Design the cover for the mains terminal box on top of a vacuum pump's motor. It keeps fingers, oil and dust away from 230 V parts, and comes off with a screwdriver to reach the fuse.

The box's rim is 156 x 183 mm outside, with corners of 11 mm radius and a 2.5 mm wall. A sponge seal fills a 1 mm gap above it. Four pillars take 3.5 mm tapping screws with pan heads. Their flat tops stand 20 mm above the rim and must stop the cover, so that the seal isn't crushed. Measured from the front edge and the middle, they are at 13 mm, 28 mm either side, and at 170 mm, 60 mm either side. The fuse's cover rises 4 mm above the rim near the rear.

Room air reaches 40 °C, and the motor below is warm. 4,000 a year.

A cover over mains parts must insulate and not feed a fire, so I mould it in flame-retardant PC-ABS. The wall is an even 2.5 mm, with 2° of draft so it leaves the mould.

A low skirt, 5 mm high, follows the rim and presses on the seal. From it rises a crown, 23 mm high in all, which narrows toward the front and has a 5 mm radius round its top.

Under each screw the roof is thickened downward by 1.5 mm. These pads land on the pillars 19 mm above the cover's lower edge, which leaves exactly the 1 mm for the seal. From above, a 7.6 mm recess, 1.5 deep, partly sinks each screw head and keeps 2.5 mm of plastic under it. The holes are 3.9 mm, free for the 3.5 mm screws.

The part in FreeCAD (millimetres):

```python
"""Terminal lid. The front edge lies at y = 117 and the middle at x = 0; z = 0 is the lid's lower edge, 1 mm above the box's rim."""

import math

import FreeCAD as App
import Part
from FreeCAD import Vector

COVER_T = 2.5
TERMINAL_W = 156
TERMINAL_FRONT = 117
TERMINAL_REAR = 300
LID_H = 23
LID_SCREWS = [(-60, 287), (60, 287), (-28, 130), (28, 130)]
DOWN = Vector(0, 0, -1)


def span(x0, y0, x1, y1, r=0):
    """Corners (x, y, radius) of a rectangle."""
    (x0, x1), (y0, y1) = sorted((x0, x1)), sorted((y0, y1))
    return [(x0, y0, r), (x1, y0, r), (x1, y1, r), (x0, y1, r)]


def both_sides(right):
    return right + [(-x, y, r) for x, y, r in reversed(right)]


def outline(corners, z=0, inset=0):
    """Wire through the rounded corners (counterclockwise) at height z, moved inwards by inset."""
    points = [Vector(x, y, z) for x, y, r in corners]
    normals = []
    for i, point in enumerate(points):
        along = points[(i + 1) % len(points)] - point
        normals.append(Vector(along.y, -along.x, 0).normalize())

    arcs = []
    for i, point in enumerate(points):
        n1, n2 = normals[i - 1], normals[i]
        # the radius counts as negative at an inside corner
        r = corners[i][2] if n1.cross(n2).z > 0 else -corners[i][2]
        center = point - (n1 + n2) * (r / (1 + n1.dot(n2)))
        middle = (n1 + n2).normalize()
        arcs.append([center + n * (r - inset) for n in (n1, middle, n2)])

    edges = []
    for i, arc in enumerate(arcs):
        edges.append(Part.Arc(*arc).toShape())
        edges.append(Part.LineSegment(arc[2], arcs[(i + 1) % len(arcs)][0]).toShape())
    return Part.Wire(edges)


def prism(corners, height, taper, blend=0):
    """An outline, extruded up from z = 0; it narrows upwards by the taper, and blend rounds its top."""
    top = outline(corners, height, height * math.tan(math.radians(taper)))
    body = Part.makeLoft([outline(corners), top], True, True)
    if blend:
        body = body.makeFillet(blend, [e for e in body.Edges if e.CenterOfMass.z > height - 0.01])
    return body


def bosses(z, places, d, height, taper):
    """Cones that go down from z and narrow by the taper."""
    end = d / 2 - height * math.tan(math.radians(taper))
    return [Part.makeCone(d / 2, end, height, Vector(x, y, z), DOWN) for x, y in places]


def holes(z, places, d, depth):
    return [Part.makeCylinder(d / 2, depth, Vector(x, y, z), DOWN) for x, y in places]


def terminal_outline(inset=0):
    return span(inset - TERMINAL_W / 2, TERMINAL_FRONT + inset, TERMINAL_W / 2 - inset, TERMINAL_REAR - inset, 11 - inset)


def crown(inset):
    half, front, rear = TERMINAL_W / 2 - 0.5 - inset, TERMINAL_FRONT + 0.5 + inset, TERMINAL_REAR - 0.5 - inset
    return both_sides([(half - 16, front, 9 - inset), (half - 16, 138 + inset / 3, 8), (half, 160 + inset / 3, 10), (half, rear, 11 - inset)])


lid = prism(crown(0), LID_H, 2, blend=5)
lid = lid.fuse(prism(terminal_outline(), 5, 2)).removeSplitter()
lid = lid.cut(prism(crown(COVER_T), LID_H - COVER_T, 2, blend=2.5))
lid = lid.cut(prism(terminal_outline(COVER_T), 5 - COVER_T, 2))
lid = lid.multiFuse(bosses(LID_H - COVER_T, LID_SCREWS, 11, 1.5, 5)).removeSplitter()
lid = lid.cut(bosses(LID_H, LID_SCREWS, 7.6, 1.5, 5))
lid = lid.cut(holes(LID_H, LID_SCREWS, 3.9, 4))

result = lid.removeSplitter()
Part.show(result)
```
